Each drive wheel of a 1.9 kg floor robot needs a shaft that joins it to the last gear. Positions run from the gearcase's motor face, with the wheel on the negative side.
- Two plain bushes, 6 mm bore and 4 mm long, at -7 to -3 and 14.2 to 18.2 mm.
- Wheel hub: plastic, mid-plane at -9 mm, with a blind 4.91 mm bore from -8 to -15.8 mm.
- Gear: plastic, from 2.2 to 13.9 mm. Its bore is 6.31 mm from 7.9 mm on and wider before that.
- The shaft enters the case from the gear side, then the gear follows over its end. The wheel goes on last.
- 110 N across the wheel when someone leans on the robot; 0.4 N m at stall; 75 rpm.
- Household dust and damp floors. 120,000 pieces a year.

At 120,000 a year, heading from wire beats turning: it takes seconds and leaves no chips. C10C is soft enough to form, and zinc keeps off rust.

The diameters follow the assembly order: 5 mm for the hub, 5.94 mm for the journals and 6.4 mm for the gear. The hub's end passes the inner bush, and the gear passes the outer journal before it grips. The shaft is 33.6 mm long.

Both seats are knurled and 0.09 mm over their bores, so no key or screw is needed. At stall the hub's seat carries 0.4 / 0.0025 = 160 N round its surface, and the gear's seat 125 N.

Stresses are low. Torsion in the 5 mm end is 400 / 24.5 = 16 MPa. The wheel's load acts 4 mm outside the inner bush's middle, which bends the journal to 440 / 20.6 = 21 MPa. The bushes' 6 mm bore sets the size, not strength.

CAD program (CadQuery, mm):

```python
"""Axle."""

import cadquery as cq

AXLE_D = 6
BUSH_L = 4

INNER_BUSH_Z = -7
OUTER_BUSH_Z = 14.2
HUB_SEAT_D = 5
GEAR_SEAT_D = 6.4


def axle_profile():
    """Knurled hub seat, journal, knurled gear seat and journal, as headed."""
    tip, end, seat, journal, gear = -15.8, OUTER_BUSH_Z + BUSH_L - 0.4, HUB_SEAT_D / 2, AXLE_D / 2 - 0.03, GEAR_SEAT_D / 2
    return [(0, tip), (seat - 0.3, tip), (seat, tip + 0.6), (seat, INNER_BUSH_Z - 1), (journal, INNER_BUSH_Z - 0.2), (journal, 2.6), (gear, 3.2), (gear, 12.8),
            (journal, 13.4), (journal, end - 0.4), (journal - 0.4, end), (0, end)]


result = (
    cq.Workplane("XZ")
    .polyline(axle_profile())
    .close()
    .revolve(360, (0, 0), (0, 1))
    .rotate((0, 0, 0), (0, 0, 1), 90)
)
```
